A screw feeder that weighs up to 162 kg when full is lifted by a truck from either side. These pieces steer the truck's forks under its cabinet.

1. Forks: 95 mm wide, at 284 mm centres.
2. Seat: the underside of a 3 mm mild steel floor, in a welded frame that is coated as a whole. Each lane's centreline lies 142 mm from the cabinet's middle. The floor ends 273 mm out from the middle.
3. Neighbours: a corner plate starts 80 mm beside the centreline. At one of the four pieces a tether arm, 12 mm thick and also under the floor, starts 64 mm beside it. A castor sweeps a radius of 45 mm about a point 137 mm out and 103 mm beside the centreline.
4. Ground: 80 mm below the floor while the machine rolls.
5. Load: 162 x 9.81 / 2 = 795 N each, if only two of the four pieces bear.
6. Use: indoors; hands can reach the edges.
7. Quantity: four a machine, 600 a year.

The forks need side walls and a firm face to lift against, and a folded channel gives both in one piece. It is laser cut from 3 mm S235 and bent twice. That steel welds to the floor and is coated with the frame.

The channel is 113 mm wide outside and 107 inside, which leaves 6 mm on each side of a fork, and 7.5 mm between the channel and the tether arm. Its web lies flat under the floor and doubles the steel to 6 mm where the 795 N comes in.

It runs from 190 to 270 mm out, so it ends 3 mm inside the floor's edge and stays 25 mm clear of the castor's sweep. The flanges hang 45 mm down and leave 35 mm above the ground.

At the outer end the flanges are cut back on a slant over 40 mm, so a fork that comes in out of line meets a slope and not an upright edge. The slope turns it down and not sideways, and the inner ends are square: a fork that is more than 6 mm off line when it reaches the far guide can stop against an upright edge there, and the truck must then back out and line up again. The piece is tumbled before welding to take the sharpness off its edges.

The part in build123d (millimetres):

```python
"""Fork guide. x runs outward from its inner end, 190 mm from the cabinet's middle; y = 0 is the lane's centreline, and z = 0 the floor's underside."""

from build123d import *

HERE = Location()
CUT = Mode.SUBTRACT
FLOOR_T = 3
FORK_W = 113
FORK_H = 45
FORK_X = (190, 270)
FORK_NOSE = 7
FORK_SLANT = 40


def outline(points):
    """A sketch through (u, v) or (u, v, corner radius)."""
    with BuildSketch() as sketch:
        Polygon(*[p[:2] for p in points], align=None)
        for u, v, radius in (p for p in points if len(p) == 3):
            fillet(sketch.vertices().sort_by_distance((u, v, 0))[0], radius)
    return sketch.sketch


def prism(axis, points, start, end, mode=Mode.ADD, place=HERE):
    """An outline drawn out along X (points are y, z), Y (x, z) or Z (x, y)."""
    plane, sign = {"X": (Plane.YZ, 1), "Y": (Plane.XZ, -1), "Z": (Plane.XY, 1)}[axis]
    plane = Plane(place * plane.offset(sign * start).location)
    extrude(plane * outline(points), amount=sign * (end - start), dir=plane.z_dir, mode=mode)


def bent(line, t, radius):
    """The section of sheet t thick that lies left of a line, with that inside radius at each bend."""
    points = [Vector(*p) for p in line]
    normals = [(b - a).normalized().rotate(Axis.Z, 90) for a, b in zip(points, points[1:])]
    near, far = [], []
    for p, a, b in zip(points, normals[:1] + normals, normals + normals[-1:]):
        q, turn = p + (a + b) * (t / (1 + a.dot(b))), a.cross(b).Z
        if abs(turn) < 1e-9:
            near.append((p.X, p.Y))
            far.append((q.X, q.Y))
        else:
            near.append((p.X, p.Y, radius + t * (turn > 0)))
            far.append((q.X, q.Y, radius + t * (turn < 0)))
    return near + far[::-1]


half, length = FORK_W / 2, FORK_X[1] - FORK_X[0]
with BuildPart() as part:
    prism("X", bent([(half, -FORK_H), (half, 0), (-half, 0), (-half, -FORK_H)], FLOOR_T, FLOOR_T), 0, length)
    prism("Y", [(length, -FORK_NOSE), (length, -FORK_H), (length - FORK_SLANT, -FORK_H)], -half, half, CUT)

result = part.part
```
